- Needed: 1,200 a year, used in pairs, back to back, between the resonant cells of an electron accelerator.
- Each pair fills the 7 mm between two cells. It must enclose a flat cavity of its own that rings at 2,998 MHz, and pass the wave from cell to cell with about 2 % coupling.
- Cells: 104 mm outside; each has a seat 74 mm across and 1.55 deep that centres the disc.
- The electron beam on the axis needs 8 mm clear.
- The cell's field should be strongest close to the beam.
- Two 8 mm water pipes pass through at x = -31, y = ±31 mm from the axis.
- High vacuum; pulsed heat.

One disc should serve both sides of a pair, so its pipe holes must fall on the same places when it is turned over about the x axis.

It is turned from oxygen-free copper bar, 104 across and 3.5 thick, with a spigot of 73.9 × 1.5 for the cell's seat. Ordinary copper bar holds oxide, which can make it brittle and leaky in a hydrogen brazing furnace. The back has a recess 73.46 across and 2 deep; two of them make a cavity 4 deep. The recess is a calculated size, and pairs are measured and skimmed before brazing.

On the cell's side a nose cone, 22 to 14 across and 6 high, draws the field toward the beam. The beam hole is 10. Both edges of the nose's tip are rounded to a radius of 1, since the field is strongest just there and sharp edges would arc. The two radii take 1.5 of the tip's 2 mm land. They raise the cells' frequency, so the cells' designer is asked to calculate the bores anew before any cell is bored: 0.01 more on a bore takes back 0.4 MHz. The target flange closes the end cell with the same nose, and its designer is asked for the same radius of 1.

Two 18 mm holes at a radius of 25 couple the wave through the 3 mm web. They lie at 45° to the x axis, so the turned disc has its pair at right angles and the two pairs never line up. The holes for the pipes are 8.1, which leaves room for the braze.

The part in FreeCAD (millimetres):

```python
"""Coupling disc. Two stand back to back round a coupling cavity; turned over, the second has its holes at right angles to those of the first."""

import math
import FreeCAD as App
import Part
from FreeCAD import Vector

LEAD_IN = 0.5
CELL_D = 104
CELL_SEAT = 74
IRIS_D = 10
DISC_T, CELL_SPIGOT, NOSE, COUPLING_CAVITY = 3.5, 1.5, (22, 14, 6, 1), (73.46, 2)  # the nose's root, tip, length and the radius of its tip's edges; the recess in each disc
COUPLING_HOLE = 18
COUPLING_HOLE_R = 25
BRAZE_GAP = 0.05
WATER_AT = [(-31, v) for v in (-31, 31)]
WATER_PIPE = (8, 1, 283)


def sin(a):
    return math.sin(math.radians(a))


def cos(a):
    return math.cos(math.radians(a))


def circle_of(radius, count, start=0):
    return [(radius * cos(start + 360 * k / count), radius * sin(start + 360 * k / count)) for k in range(count)]


def bore(shape, d, z0, z1, at):
    return shape.cut([Part.makeCylinder(d / 2, z1 - z0, Vector(x, y, z0)) for x, y in at])


def turned(profile):
    """Revolves a half section of (radius, z) about z."""
    points = [Vector(r, 0, z) for r, z in profile]
    half = Part.Face(Part.makePolygon(points + points[:1]))
    return half.revolve(Vector(0, 0, 0), Vector(0, 0, 1), 360)


SPIGOT_R = CELL_SEAT / 2 - BRAZE_GAP


def cell_end(z):
    """The half section of a face at z that closes a cell: spigot, floor and nose cone, from the outside to the beam hole."""
    floor = z + CELL_SPIGOT
    tip = floor + NOSE[2]
    return [(SPIGOT_R, z), (SPIGOT_R, floor - LEAD_IN), (SPIGOT_R - LEAD_IN, floor), (NOSE[0] / 2, floor), (NOSE[1] / 2, tip), (IRIS_D / 2, tip)]


radius, depth = COUPLING_CAVITY[0] / 2, COUPLING_CAVITY[1]
disc = turned([(radius, 0), (CELL_D / 2, 0), (CELL_D / 2, DISC_T), *cell_end(DISC_T), (IRIS_D / 2, depth), (radius, depth)])

# the edges of the nose's tip
tip = DISC_T + CELL_SPIGOT + NOSE[2]
tip_edges = [e for e in disc.Edges if isinstance(e.Curve, Part.Circle) and abs(e.CenterOfMass.z - tip) < 1e-4]
disc = disc.makeFillet(NOSE[3], tip_edges)

disc = bore(disc, COUPLING_HOLE, 0, DISC_T + CELL_SPIGOT, circle_of(COUPLING_HOLE_R, 2, 45))
disc = bore(disc, WATER_PIPE[0] + 0.1, 0, DISC_T, WATER_AT)

result = disc
Part.show(result)
```
